Between the lid of a pH meter and its bought display lies a 1 mm gap, which has to be filled so that the glass doesn't rest on hard plastic and dust can't creep in front of the picture. Measured from the display's middle, the display is 144 x 109 mm with a 130 x 97.5 mm picture, and the lid's opening in front of it is 133 x 100 mm; screws behind the display pull it forward until the gap is 1 mm. The instrument works at 5 to 60 °C, and 5,000 are made a year.

A soft frame does both jobs, cushion and dust seal. It is die-cut from adhesive-backed foam sheet, since a flat frame needs only a simple steel-rule die. The adhesive holds it on the lid while the display is laid in.

The sheet is 1.5 mm thick and is squeezed to the 1 mm gap, by 0.5 / 1.5 = 33%. It therefore still touches all round if lid or display is a few tenths out of flat.

Outside, it matches the display at 144 x 109 mm. The opening is 135 x 102 mm, 1 mm back from the lid's opening on every side, so the foam's edge stays out of sight and off the picture. That leaves bands 4.5 mm wide at the sides and 3.5 mm above and below, which can still be cut and handled as one piece. The corners are rounded.

The model, in build123d:

```python
"""Display foam."""

from build123d import *

VIEW = (132, 99)
DISPLAY = (144, 109, 6)
FOAM = 1.5
CUT = Mode.SUBTRACT


def prism(plan, z0, z1, spots=((0, 0),), taper=0, mode=Mode.ADD):
    """A sketch at z0, extruded to z1, narrowed by the draft angle and copied to each spot."""
    with BuildPart() as block:
        extrude(plan, z1 - z0)
        if taper:
            draft([face for face in block.faces() if abs(face.normal_at().Z) < 0.5], Plane.XY, taper if z1 > z0 else -taper)
    with Locations(*[(x, y, z0) for x, y in spots]):
        add(block.part, mode=mode)


def slab(size, corner, z0, z1, *args, **more):
    """Blocks or pockets, with round corners if a radius is given."""
    with BuildSketch() as plan:
        RectangleRounded(*size[:2], corner) if corner else Rectangle(*size[:2])
    prism(plan.sketch, z0, z1, *args, **more)


def grown(size, by):
    return size[0] + 2 * by, size[1] + 2 * by


with BuildPart() as foam:
    slab(DISPLAY, 2, 0, FOAM)
    slab(grown(VIEW, 1.5), 1, 0, FOAM, mode=CUT)

result = foam.part
```
